- Two of these, face to face, bridge the two fixed contacts of one pole. They turn with the shaft about the blade's middle, the datum.
- Contacts: copper bars 3 mm thick, starting 17 mm from the middle on both sides, with bevelled edges. The pair slides on sideways, one blade on each face.
- A leaf spring presses each end with 30 N, about 22 mm out. With the switch open, the pair must stay far enough apart to enter again, yet allow 0.5 mm of wear a side.
- Carrier: slot 11.6 mm wide, its prongs 23 mm long.
- A 3 mm rivet passes through the middle.
- Chamber: 27 mm from the middle.
- 50 A a blade, 690 V; 300,000 a year.

Fifty amps through a sliding joint call for copper, pressed from 2 mm strip. The blade is 14 mm wide and 52 mm long with round ends, which turn 1 mm clear of the chamber.

In the middle it narrows to 11.2 mm over 23.6 mm, so it drops between the prongs and its shoulders locate it. The weakest section is at the 3.3 mm rivet hole: about 15.3 mm², or 3.3 A/mm².

Two pegs, 3 mm wide and 1 mm high, are half-sheared at 9 mm from the middle. They meet those of the other blade and hold an open pair 2 mm apart. On the 3 mm bars the pegs part by 1 mm, which is the 0.5 mm of wear a side. At half the sheet's thickness the pegs stay firmly joined.

Both long edges of the contact face are ground to a bevel 2.5 mm wide and 1 mm high, so the blade rides up onto the bar.

The model, in OpenSCAD:

```openscad
// Blade. Its contact face is at z = BLADE_T.

$fn = 96;
eps = 0.01;

PLAY = 0.15;  // a side, at seats
BEVEL_W = 2.5;  // lead-in on contacts and blades: a pair that stands 1.5 aside still enters
BEVEL_ANGLE = 22;
BEVEL_H = BEVEL_W * tan(BEVEL_ANGLE);
BODY_W = 78;
BLADE_L = 52;
BLADE_W = 14;
BLADE_T = 2;
BLADE_R = 1.5;
WAIST_L = 23.6;  // lies between a carrier's prongs
WAIST_W = 11.2;
PEG_D = 3;  // hold an open pair 2 apart, which leaves 0.5 a side for wear
PEG_H = 1;
PEG_AT = 9;
RIVET_D = 3;

// A rectangle by its sides.
module span(x0, x1, y0, y1) {
    translate([x0, y0]) square([x1 - x0, y1 - y0]);
}

// The blade is the same after half a turn.
module both_sides() {
    for (a = [0, 180]) rotate(a) children();
}

// What the lead-in takes off the blade's long edge.
module bevel(y, z) {
    polygon([
        [y - BEVEL_W, z],
        [y, z - BEVEL_H],
        [y + eps, z - BEVEL_H],
        [y + eps, z + eps],
        [y - BEVEL_W, z + eps]
    ]);
}

module blade_outline() {
    difference() {
        offset(r = BLADE_R) offset(delta = -BLADE_R)
            intersection() {
                circle(d = BLADE_L, $fn = 192);
                square([BODY_W, BLADE_W], center = true);
            }
        circle(r = RIVET_D / 2 + PLAY);
        both_sides()
            span(-WAIST_L / 2, WAIST_L / 2, WAIST_W / 2, BLADE_W);
    }
}

module blade() {
    difference() {
        union() {
            linear_extrude(BLADE_T) blade_outline();
            // half-sheared pegs
            both_sides()
                translate([PEG_AT, 0, 0]) cylinder(d = PEG_D, h = BLADE_T + PEG_H);
        }
        both_sides()
            rotate([90, 0, 90])
                linear_extrude(BLADE_L, center = true)
                    bevel(BLADE_W / 2, BLADE_T);
        both_sides()
            translate([PEG_AT, 0, -eps]) cylinder(d = PEG_D, h = PEG_H + eps);
    }
}

blade();
```
